A video camera that isn't waterproof looks straight down from a vertical tube under an underwater vehicle. Design the tube's lower end, which holds the camera and its window. One a year.

- The tube is PVC, 114.3 mm outside. Its end is bored to 104 mm, 15 mm deep. The joint is permanent.
- The window is a toughened glass disc, 70 x 8 mm, bedded in sealant. It is the lowest thing on the vehicle, so protect its face.
- The camera's flange is 3 mm thick, with two M4 clearance holes 68 mm apart. Its lens is 32 mm across and reaches 24 mm below the flange. It must not touch the glass.
- The tube's end face stands 24 mm above the lowest point allowed.
- Proof pressure 0.147 MPa, in fresh and salt water.

PVC cements to the PVC tube and doesn't corrode, so the foot is turned from PVC rod.

The window goes in from below, so that water pressure pushes it onto its seat and its sealant. Its recess is 70.2 mm across and 10 mm deep, which sets the 8 mm glass back 2 mm from the rim. Above it a 50 mm opening leaves a ledge 10 mm wide. At proof the glass carries 0.147 x π/4 x 70² = 566 N onto that ledge, only 0.3 MPa. Even if the glass bore only at its rim, bending would be about 1.21 x 0.147 x 35² / 8² = 3.4 MPa, little for toughened glass.

The foot stands 38 mm high: 24 mm below the tube and a 14 mm spigot inside it. The camera's flange rests on top, so the lens ends 14 mm above the lowest point, 4 mm clear of the glass. The spigot is 103.84 mm across, with 0.08 mm a side for cement. Two M4 holes are tapped 11 mm deep and stop well above the window. The lower rim is chamfered 2 mm.

An unbroken rim would leave no way out for air. The 2 mm recess under the glass would trap about 8 ml as the vehicle is lowered into the water, and the bubbles would lie in the camera's view. So four slots, 10 mm wide and 2 mm deep, run across the rim, evenly spaced. They reach up to the glass, so the air slides out when the vehicle tilts.

The part in CadQuery (millimetres):

```python
"""Camera foot. Cemented into the tube; the water presses the window onto its bed of sealant."""

import cadquery as cq

CAMERA_D = 114.3
CAMERA_FOOT = 24
CAMERA_FOOT_SPIGOT = 14
CAMERA_SEAT_R = 52
WINDOW_D = 70
WINDOW_T = 8
WINDOW_CLEAR = 50
CAMERA_SCREW_R = 34
VENTS = 4  # slots across the rim, which let the air out from under the glass
VENT_W = 10
PITCH = {3: 0.5, 4: 0.7, 5: 0.8, 6: 1, 8: 1.25}
DRILL_POINT = 0.3  # height of a 118 degree point, in diameters


def tapped(m, depth):
    """A blind tapped hole, mouth at the origin and running down; it is drilled on past the thread."""
    core = m - PITCH[m]
    core_depth = depth + 3 * PITCH[m]
    return (
        cq.Workplane("XZ")
        .polyline([
            (0, 0), (m / 2, 0), (m / 2, -depth), (core / 2, -depth),
            (core / 2, -core_depth), (0, -core_depth - DRILL_POINT * core),
        ])
        .close()
        .revolve(360, (0, 0), (0, 1))
    )


CAMERA_R = CAMERA_D / 2
CAMERA_PLUG_R, CAMERA_FOOT_H, WINDOW_SEAT = CAMERA_SEAT_R - 0.08, CAMERA_FOOT + CAMERA_FOOT_SPIGOT, WINDOW_T + 2

# outside and inside as (radius, z) with z rising
outside = [
    (CAMERA_R - 2, 0), (CAMERA_R, 2), (CAMERA_R, CAMERA_FOOT), (CAMERA_PLUG_R, CAMERA_FOOT),
    (CAMERA_PLUG_R, CAMERA_FOOT_H - 1), (CAMERA_PLUG_R - 1, CAMERA_FOOT_H),
]
inside = [
    (WINDOW_D / 2 + 1.1, 0), (WINDOW_D / 2 + 0.1, 1), (WINDOW_D / 2 + 0.1, WINDOW_SEAT),
    (WINDOW_CLEAR / 2, WINDOW_SEAT), (WINDOW_CLEAR / 2, CAMERA_FOOT_H),
]

foot = cq.Workplane("XZ").polyline(outside + inside[::-1]).close().revolve(360, (0, 0), (0, 1))

for s in (1, -1):
    foot = foot.cut(tapped(4, 11).translate((s * CAMERA_SCREW_R, 0, CAMERA_FOOT_H)))

# the slots reach up to the glass
vents = (
    cq.Workplane("XY")
    .polarArray(CAMERA_R, 0, 360, VENTS)
    .rect(CAMERA_R, VENT_W)
    .extrude(WINDOW_SEAT - WINDOW_T)
)

result = foot.cut(vents)
```
